We need a cover for the backup cells on the side of a robot's base, 200 a year. A technician takes it off with a hex key every year or two.

It sits on a flat, upright pad, 110 mm long and 74 mm high, with 7 mm corners. The pad is the floor of a recess milled into the base's wall, 1.9 mm deep at the top and 3.4 mm at the bottom. From the pad's centre, M4 threads lie 48 mm to the front and 48 mm to the rear. Under the cover is a cell holder, 66 by 58 mm, centred 6 mm to the rear; the cells stand 15.5 mm off the pad. A fuse, 9 by 14 mm and 6 mm high, sits 37 mm forward and 19 mm up. The leads go through the pad 36 mm forward and 22 mm down.

The edge of another cover stands 58 mm in front of the centre. Expect dust, knocks and the odd splash of coolant. No load.

The cover is a plain shell without load, so ABS with 3 mm walls is enough and takes knocks. All of it draws off in one direction, with 2° of draft on the sides, so the mould is simple and has no slides. That keeps it affordable at 200 a year.

Outside it is 108 by 72 mm, which leaves 1 mm to the recess's walls all round and 4 mm to the next cover. It is 20 mm deep; with the end wall, 17 mm remain inside, 1.5 mm above the cells.

The screws sit at the two ends, in scallops 9 mm wide that open outward. Their heads bear on 4 mm thick seats close to the pad, so short screws do and the shell is not squeezed. The rear scallop's inner wall passes the cell holder by about 1 mm, the front one's by 13 mm. Rounded corners of 7 mm and a 3 mm outer edge leave little to catch; only the scallops' own edges are square.

A bare rim on the pad would not keep coolant out: the 1 mm gap round the cover holds a splash against the joint, where it can creep in to the cells. So a gasket of closed-cell rubber foam, 1 mm thick, is cut to the rim and the two screw seats and stuck to the cover. The rim stands 0.5 mm off the pad, which squeezes the foam to half its thickness. Round each screw a stop 8 mm across, part of the seat's 4 mm, reaches the pad through a hole in the foam. The screws so tighten on solid plastic, and not on foam that would settle and let them work loose.

The part in CadQuery (millimetres):

```python
"""Battery cover. x points to the robot's front, y out of the pad and z up; the pad's centre is at (-96, 119, 122)."""

import math
import cadquery as cq

COVER_WALL, COVER_PAD, COVER_DRAFT, EDGE_DRAFT, SCALLOP = 3, 4, 2, 1, 9  # moulded covers: wall, seat under a screw, drafts, width of the way to a screw

BASE_HALF = 120
BATTERY_AT, BATTERY_BOX = (-96, 122), (108, 72, 20)
BATTERY_SCREW = BATTERY_BOX[0] / 2 - 6  # from the pad's centre to each screw, along x
BATTERY_RIM = BASE_HALF - 1
BATTERY_END = BATTERY_RIM + BATTERY_BOX[2]
BATTERY_GAP, BATTERY_STOP_D = 0.5, 8  # the rim's height off the pad, for a foam gasket 1 mm thick, and the stops round the screws that keep it


def taper(run, angle):
    return abs(run) * math.tan(math.radians(angle))


def across(y):
    """A workplane across y, centred on the pad; its own x and y run along z and x."""
    return cq.Workplane("ZX", origin=(BATTERY_AT[0], y, BATTERY_AT[1]))


def cap(edge, wall=0):
    """A cover's outside along +y, with a rounded edge at its end; with wall, the room inside it."""
    low, high = (wall + taper(deep, COVER_DRAFT) for deep in (BATTERY_GAP, BATTERY_BOX[2]))
    height = BATTERY_BOX[2] - wall - BATTERY_GAP
    rim = (
        cq.Sketch()
        .rect(BATTERY_BOX[1] - 2 * low, BATTERY_BOX[0] - 2 * low)
        .vertices()
        .fillet(7 - low)
    )
    return (
        across(BATTERY_RIM + BATTERY_GAP)
        .placeSketch(rim)
        .extrude(height, taper=math.degrees(math.atan((high - low) / height)))
        .faces(">Y")
        .edges()
        .fillet(max(edge - wall, 1))
    )


def scallop(side, wall=0):
    """The way in to the screw on one side, open outwards; with wall, the room that it takes inside."""
    floor = BATTERY_RIM + (-1 if wall else COVER_PAD)
    height = BATTERY_END + 1 - floor
    sections = []
    for run in (0, height):
        half = SCALLOP / 2 + wall + taper(run, EDGE_DRAFT)
        section = (
            cq.Sketch()
            .push([(0, side * (BATTERY_SCREW + (30 - half) / 2))])
            .rect(2 * half, 30 + half)
            .reset()
            .vertices()
            .fillet(2 + wall / 3)
        )
        sections.append(section.moved(cq.Location(cq.Vector(0, 0, run))))
    return across(floor).placeSketch(*sections).loft(ruled=True)


def bosses(start, end, d):
    """Cylinders on the screws' axes."""
    return across(start).pushPoints([(0, -BATTERY_SCREW), (0, BATTERY_SCREW)]).circle(d / 2).extrude(end - start)


def battery_cover_body(wall=0):
    """The outside; with wall, the room inside."""
    return cap(3, wall).cut(scallop(-1, wall)).cut(scallop(1, wall))


def make_battery_cover():
    stops = bosses(BATTERY_RIM, BATTERY_RIM + 1, BATTERY_STOP_D)  # stops, through the gasket to the pad
    holes = bosses(BATTERY_RIM - COVER_PAD - 1, BATTERY_RIM + COVER_PAD + 1, 5)
    return battery_cover_body().union(stops).cut(battery_cover_body(COVER_WALL)).cut(holes)


result = make_battery_cover()
```
